- A decorative band for the left flank of a vehicle's ABS cover; it also hides four screws.
- Datum: the flank's face. x = 0 at the vehicle's middle, tail positive; u runs up the face from its lower rim. Both are read square to the flat flank, so a level line climbs in u round the nose corner.
- The flank is flat back from x = −342. Ahead of that it curves round the nose corner, about 130 in radius at the rim and tighter above, and then runs into the nose's broad arc, 490 in radius at the rim. On the flat, the face rounds off above u = 220.
- Nose trim ends along the line (−454, 105) to (−439, 231).
- Screw heads, 9 across and flush: x = ±50 and ±150, u = 204.
- Stop button at (−222, 175): collar 30 across; its head, 40 across, stands 15 off the cover.
- Bonded with a 0.1 glue line; 5 to 40 °C, wiped with cleaner.
- 40 a year.

The front end must wrap round the nose corner, so a flat cut strip would spring off its glue. The band is formed from ABS sheet over a simple tool and then routed to outline.

ABS also matches the cover's expansion. An aluminium band 736 mm long would differ by about 1 mm over 20 °C and shear the glue.

It is 3 mm thick, enough to read as a separate band and well under the stop button's head. From the nose trim it tapers to a 5 mm tip at x = 282. Its upper edge runs at u = 218, just below the rounded shoulder, and stays about level round the corner, where u reads up to 231. The lower edge rises from 105 to 213, and at the rearmost screw it is still 9 mm below the screw head, so all four are covered. A 31 mm hole clears the button's collar by 0.5 mm all round.

The model, in build123d:

```python
"""Left band."""

import functools
import math
from build123d import *

SIDES = (-1, 1)


def polar(r, angle, centre=(0, 0)):
    return (centre[0] + r * math.cos(math.radians(angle)), centre[1] + r * math.sin(math.radians(angle)))


SKIRT_Z = 109
DECK_Z = 333
SHELL_TIP, SHELL_HALF, SHELL_END_R = 545, 347, 490
NOSE_CORNER_R, TAIL_CORNER_R = 130, 115
LEAN = 11
BOND = 0.1  # glue line
BAND_T = 3
BAND_TOP = [(-340, 218), (-400, 222), (-439, 231)]  # trim line on the flank: x, and up from the skirt's rim
BAND_LOW = [(-454, 105), (-360, 107), (-260, 120)]
BAND_TIP = [(282, 213), (282, 218)]
STOP_X, STOP_Z = -222, 281
STOP_COLLAR = 30
BAND_HOLE = STOP_COLLAR + 1


def plan(tip, half, end_r, corner_rs, inset=0.0):
    """Edges of a plan with straight flanks, a great arc at each end and round corners."""
    ends = []
    for way, r in zip(SIDES, corner_rs):
        hub = way * (tip - end_r)
        angle = math.degrees(math.asin((half - r) / (end_r - r)))
        start = 90 - 90 * way
        corners = [polar(end_r - r, start + s * angle, (hub, 0)) for s in SIDES]
        ends.append([CenterArc(corners[0], r - inset, start - 90, 90 - angle, mode=Mode.PRIVATE).edge(),
                     CenterArc((hub, 0), end_r - inset, start - angle, 2 * angle, mode=Mode.PRIVATE).edge(),
                     CenterArc(corners[1], r - inset, start + angle, 90 - angle, mode=Mode.PRIVATE).edge()])
    nose, tail = ends
    return [*nose, Edge.make_line(nose[2] @ 1, tail[0] @ 0), *tail, Edge.make_line(tail[2] @ 1, nose[0] @ 0)]


def skirt_inset(z, out=0.0):
    return (z - SKIRT_Z) * math.tan(math.radians(LEAN)) - out / math.cos(math.radians(LEAN))


@functools.cache
def shell_plan(inset):
    with BuildLine():
        return plan(SHELL_TIP, SHELL_HALF, SHELL_END_R, (NOSE_CORNER_R, TAIL_CORNER_R), inset)


@functools.cache
def skirt(out, low=SKIRT_Z - 20, high=DECK_Z + 20):
    """The solid within the leaning skirt, grown by out."""
    return Solid.make_loft([Pos(0, 0, z) * Wire(shell_plan(skirt_inset(z, out))) for z in (low, high)], ruled=True)


def flank(x, z, side, out=0.0):
    """The plane of a flank, with its origin at x, z and its normal pointing out."""
    lean = math.radians(LEAN)
    return Plane((x, side * (SHELL_HALF - skirt_inset(z, out)), z), (-side, 0, 0), (0, side * math.cos(lean), math.sin(lean)))


def band_outline():
    with BuildSketch(mode=Mode.PRIVATE) as shape:
        with BuildLine():
            ThreePointArc(*BAND_LOW)
            Polyline(BAND_LOW[-1], *BAND_TIP, BAND_TOP[0])
            ThreePointArc(*BAND_TOP)
            Line(BAND_TOP[-1], BAND_LOW[0])
        make_face()
    return shape.sketch


@functools.cache
def make_left_band():
    """Built on its flank: z = 0 is the shell's face."""
    local = flank(0, SKIRT_Z, -1).location.inverse()
    with BuildPart() as band:
        extrude(Plane.XY.offset(10) * band_outline(), amount=130, dir=(0, 0, -1))
        add(local * skirt(BOND + BAND_T), mode=Mode.INTERSECT)
        add(local * skirt(BOND), mode=Mode.SUBTRACT)
        with Locations(local * flank(STOP_X, STOP_Z, -1).location):
            Cylinder(BAND_HOLE / 2, 20, mode=Mode.SUBTRACT)
    return band.part


result = make_left_band()
```
